- Holds a drumstick on the elbow servo of a robot's left arm.
- Datum: elbow axis, along y, at the servo's middle; x to the robot's right, z up the forearm, in mm.
- Servo: x ±10, z 10 to −30. Its mounting face, y −20, has M2.5 threads at x ±5, z −22, a pivot boss 9 across on the axis, and a lead outlet at x 0, z −14, whose plug needs a 9 × 6 opening.
- Stick: 6 mm round. Its butt rests at x 2, y 3, z −31.5, and it runs down, leaning 11° toward +y. The tip's ball is near x 2, y 25, z −131.
- A saddle clamps it with two M2.5 screws, 12 apart, 10 from the butt; a 2.5 mm cable tie backs it up at 22.
- A fork's web passes 17.5 from the axis as the elbow turns ±90°.
- Load: a caught stick at 1.47 N m of elbow torque.
- 200 a year.

The stick needs a face that runs along it, past the servo's end. Three flats do that in one bent piece: a foot on the servo, a side plate beside it and a palm under the stick.

A caught stick sees 1.47 / 0.131 = 11 N at its ball, sideways, and that bends the side plate across its thin direction. The neck is about 11 mm wide and the force acts 100 mm from it. In 2.5 mm aluminium 5052 that gives 11 × 100 / (11 × 2.5² / 6) = 96 MPa. In 1.5 mm it would be about 270, over the yield of 193.

The foot has a 9.3 mm hole round the boss and a window for the plug. The side plate stops 7 mm above the axis, so its corner passes 15.7 mm out, inside the fork's web. The palm is 32 mm long and tilted 11°, with two 4.2 mm holes for clinch nuts and two slots for the tie.

The part in FreeCAD (millimetres):

```python
"""Left hand."""

import math
import FreeCAD as App
import Part
from FreeCAD import Vector

T_HAND = 2.5
M25_CLEAR = 2.9
CLINCH_HOLE = 4.2
SERVO_W = 20
SERVO_H = 40
BOSS_HOLE = 9.3
LUG_X = 22
LUG_Y = 5
LEAD_X = 14
LEAD_WINDOW = (6, 9)  # passes a servo plug
ARM_IN = 11.5
HAND_HEEL, HAND_WRIST, HAND_NECK, PALM_AT, PALM_TILT, PALM_L, PALM_X, HAND_TIP = (7, -11), -31, (-42, -8), (-31.5, 3), 11, 32, -13, 7
STICK_D = 6
STICK_X = -2
CLAMP_AT = 10
CLAMP_SCREWS = 12
HAND_TIE_AT = 22
TIE_SLOT = (2.5, 3.6)
X = Vector(1, 0, 0)
Y = Vector(0, 1, 0)
Z = Vector(0, 0, 1)


def frame(origin, x_dir, z_dir):
    return App.Placement(origin, App.Rotation(x_dir, z_dir.cross(x_dir), z_dir, "ZXY"))


def at_x(x):
    """Sketch plane with coordinates (y, z)."""
    return frame(X * x, Y, X)


def at_y(y):
    """Sketch plane with coordinates (x, z)."""
    return frame(Y * y, X, -Y)


def outline(*corners):
    """A closed wire through corners (u, v), or (u, v, radius) where it is rounded."""
    points = [Vector(c[0], c[1], 0) for c in corners]
    turns = []
    for i, c in enumerate(corners):
        p = points[i]
        if len(c) > 2:
            r = c[2]
            a = (points[i - 1] - p).normalize()
            b = (points[(i + 1) % len(points)] - p).normalize()
            half = a.getAngle(b) / 2
            reach = r / math.tan(half)
            middle = p + (a + b).normalize() * (r / math.sin(half) - r)
            turns.append((p + a * reach, middle, p + b * reach))
        else:
            turns.append((p,))
    edges = []
    for i, turn in enumerate(turns):
        edges.append(Part.LineSegment(turns[i - 1][-1], turn[0]).toShape())
        if len(turn) > 1:
            edges.append(Part.Arc(*turn).toShape())
    return Part.Wire(edges)


def rectangle(size, at, *radius):
    """A centred rectangle, rounded if a radius is given."""
    u, v = size[0] / 2, size[1] / 2
    return outline(*[(at[0] + i * u, at[1] + j * v, *radius) for i, j in ((-1, -1), (1, -1), (1, 1), (-1, 1))])


def holes(d, places):
    return [Part.Wire(Part.makeCircle(d / 2, Vector(x, y, 0))) for x, y in places]


def plate(place, amount, wires):
    """Extrudes an outline with its openings along the normal of its plane."""
    solid = Part.makeFace(wires, "Part::FaceMakerBullseye").extrude(Z * amount)
    solid.Placement = place
    return solid


def bend(corner, leg_a, leg_b, length, t):
    """A right-angled bend. corner is the middle of the line where the inner faces would meet, and the legs leave it."""
    base = Vector(0, 0, -length / 2)
    quarter = Part.makeCylinder(2 * t, length, base, Z, 90).cut(Part.makeCylinder(t, length, base, Z))
    quarter.Placement = frame(corner + (leg_a + leg_b) * t, -leg_a, leg_a.cross(leg_b))
    return quarter


PALM_WAY = Vector(0, math.sin(math.radians(PALM_TILT)), -math.cos(math.radians(PALM_TILT)))
PALM_NORMAL = X.cross(PALM_WAY)
PALM = frame(Vector(0, PALM_AT[1], PALM_AT[0]), X, PALM_NORMAL)


def make_right_hand():
    """Foot under the elbow servo, side plate, and a palm that carries the stick; the elbow axis runs along y."""
    t, floor = T_HAND, -SERVO_H / 2
    w = ARM_IN - t

    def side(along, down):
        p = PALM.multVec(Vector(0, along, -down))
        return p.y, p.z

    foot = plate(at_y(floor), t, [
        outline((w, HAND_HEEL[0]), (-SERVO_W / 2, HAND_HEEL[0], 5), (-SERVO_W / 2, HAND_WRIST, 3), (w, HAND_WRIST)),
        *holes(BOSS_HOLE, [(0, 0)]),
        *holes(M25_CLEAR, [(e * LUG_Y, -LUG_X) for e in (1, -1)]),
        rectangle(LEAD_WINDOW[::-1], (0, -LEAD_X), 2),
    ])
    foot_bend = bend(Vector(ARM_IN, floor, (HAND_HEEL[0] + HAND_WRIST) / 2), -X, Y, HAND_HEEL[0] - HAND_WRIST, t)
    side_plate = plate(at_x(ARM_IN), t, [
        outline((floor + t, HAND_HEEL[0]), (HAND_HEEL[1], HAND_HEEL[0], 2), (PALM_AT[1] - 4, -LEAD_X, 5), side(0, 2 * t), side(PALM_L, 2 * t),
                (*side(PALM_L, 2 * t + HAND_TIP), 4), (HAND_NECK[1], HAND_NECK[0], 8), (floor + t, HAND_WRIST)),
    ])
    palm_bend = bend(PALM.multVec(Vector(ARM_IN, PALM_L / 2, -t)), -X, -PALM_NORMAL, PALM_L, t)
    palm = plate(PALM, -t, [
        outline((w, 0), (w, PALM_L), (PALM_X, PALM_L, 5), (PALM_X, 0, 2)),
        *holes(CLINCH_HOLE, [(STICK_X + e * CLAMP_SCREWS / 2, CLAMP_AT) for e in (1, -1)]),
        *[rectangle(TIE_SLOT, (STICK_X + e * (STICK_D + TIE_SLOT[0]) / 2, HAND_TIE_AT)) for e in (1, -1)],
    ])
    return foot.multiFuse([foot_bend, side_plate, palm_bend, palm]).removeSplitter()


right = make_right_hand()

result = right.mirror(Vector(0, 0, 0), X)
Part.show(result)
```
